Behind the sprayer, the boom hangs on two pairs of swinging arms. This part ties the lower pair together, so that both arms rise as one. The arms are 30 × 30 mm square steel tube with a 1.5 mm wall, 610 mm between pivots, and their inner faces are 1,080 mm apart. Your part meets them square, 320 mm from the front pivots, and should not stand higher than the arms. Worst load: someone leans on one boom tip with 50 N, 2.42 m from the centreline. Assume this pair of arms takes all of it. The part sees spray drift and washing. One per machine, 200 a year.

Leaning on the tip tries to lift one arm and lower the other, so the tie between them works in torsion. The 121 N m at the boom becomes a couple of 109 N at the arms, 1.11 m apart, and 109 N × 0.61 m twists the tie with 66 N m.

A round S355 tube, 30 × 1.5 mm, has about 1,800 mm³ against twist, so the stress is 37 MPa. It winds up by about 2°, which lets one arm end move some 20 mm against the other. That is acceptable for a push by hand.

The 30 mm diameter matches the arms' height, and the 1.5 mm wall matches theirs, which suits the weld. Being round, the tube needs no turning to the arms' angle in the jig. It is sawn square to 1,080 mm, welded between the arms and powder coated with them.

The part in build123d (millimetres):

```python
"""Lower cross tube. It is drawn along z, from the inner face of one arm to that of the other."""

from collections import namedtuple
from math import cos, radians, sin
from build123d import *

Tube = namedtuple("Tube", "w h wall length start end", defaults=(0, 0))
LIFT_SPAN = 610
ARM_X = 555
ARM_END = 20
LIFT_ARM = Tube(30, 30, 1.5, LIFT_SPAN + 2 * ARM_END)
UPPER_CROSS = Tube(40, 30, 3, 2 * ARM_X - LIFT_ARM.w)  # the upper pair's tie; only its length, the gap between the arms, is used here
LOWER_CROSS = Tube(30, 0, 1.5, UPPER_CROSS.length)


def tube_section(tube):
    with BuildSketch() as section:
        if tube.h:
            RectangleRounded(tube.w, tube.h, 2 * tube.wall)
            RectangleRounded(tube.w - 2 * tube.wall, tube.h - 2 * tube.wall, tube.wall, mode=Mode.SUBTRACT)
        else:
            Circle(tube.w / 2)
            Circle(tube.w / 2 - tube.wall, mode=Mode.SUBTRACT)
    return section.sketch


tube = LOWER_CROSS

with BuildPart() as length:
    extrude(Pos(0, 0, -2 * tube.w) * tube_section(tube), tube.length + 4 * tube.w)
    for z, mitre, keep in ((0, tube.start, Keep.TOP), (tube.length, tube.end, Keep.BOTTOM)):
        split(bisect_by=Plane((0, 0, z), z_dir=(-sin(radians(mitre)), 0, cos(radians(mitre)))), keep=keep)

result = length.part
```
